The winding shaft of a ratchet strap is to be two identical bars with the webbing threaded between them. Please design the bar.

Together the pair turns in 25.6 mm bores: two frame cheeks, 3 mm thick and 52 mm apart, and two handle arms whose outer faces lie 37.1 mm either side of the middle. Toothed wheels between cheek and arm get holes cut to your section; they space and drive the bars. A 3.7 mm split pin through both bars, just outside each arm, keeps the stack together.

The webbing is 50 mm wide and 3.5 mm thick, is threaded by hand with gloves on, and bends sharply round the bar's edges. It pulls with 25 kN, and in some positions one bar takes all of it. Rain and grit get in. Volume is 400,000 bars a year.

One bar may carry the full 25 kN, so the section should be as full as the bore allows. I make it a solid half-round of 12.5 mm radius with its flat 2.75 mm from the axis: the pair fills 25 mm and leaves a 5.5 mm slot, 2 mm more than the webbing.

Bending between cheek centres is 25 kN x (55/4 - 50/8) mm = 188 N m. Over about 203 mm³ that gives some 920 MPa, so I use 42CrMo4 at 45 HRC, which yields near 1,260 MPa.

The long edges are rounded to 2 mm to spare the webbing. The section is the same all along, so a cropped slug can be cold formed with square ends; no slot is machined.

Two 4 mm holes, 39.25 mm either side of the middle, put the split pins 0.3 mm outside the arms. At 88 mm long, the bar keeps 2.75 mm of metal beyond each hole. After hardening it gets a zinc flake coating; it must not be electroplated, as hydrogen from the bath could crack steel this hard under load.

The model, in CadQuery:

```python
"""Spool half."""

import math

import cadquery as cq

T = 3
PLAY = 0.3                              # on each side of a wheel, round the shaft, and between arm and split pin
SPOOL_D, SPOOL_L, SPOOL_SLOT, SPOOL_EDGE_R = 25, 88, 5.5, 2
WHEEL_T = 4.5
PIN_HOLE_D = 4
PIN_D = 3.7
CLEAR_W = 52                            # takes 50 mm webbing
CHEEK_X = CLEAR_W / 2
WHEEL_X = CHEEK_X + T + PLAY
ARM_X = WHEEL_X + WHEEL_T + PLAY
PIN_X = ARM_X + T + PLAY + PIN_D / 2

half_chord = math.sqrt((SPOOL_D / 2) ** 2 - (SPOOL_SLOT / 2) ** 2)

half = (
    cq.Workplane("YZ", origin=(-SPOOL_L / 2, 0, 0))
    .moveTo(-half_chord, SPOOL_SLOT / 2)
    .threePointArc((0, SPOOL_D / 2), (half_chord, SPOOL_SLOT / 2))
    .close()
    .extrude(SPOOL_L)
    .edges("|X")
    .fillet(SPOOL_EDGE_R)
    .faces("<Z")
    .workplane(origin=(0, 0, 0))
    .pushPoints([(-PIN_X, 0), (PIN_X, 0)])
    .hole(PIN_HOLE_D)
)

result = half
```
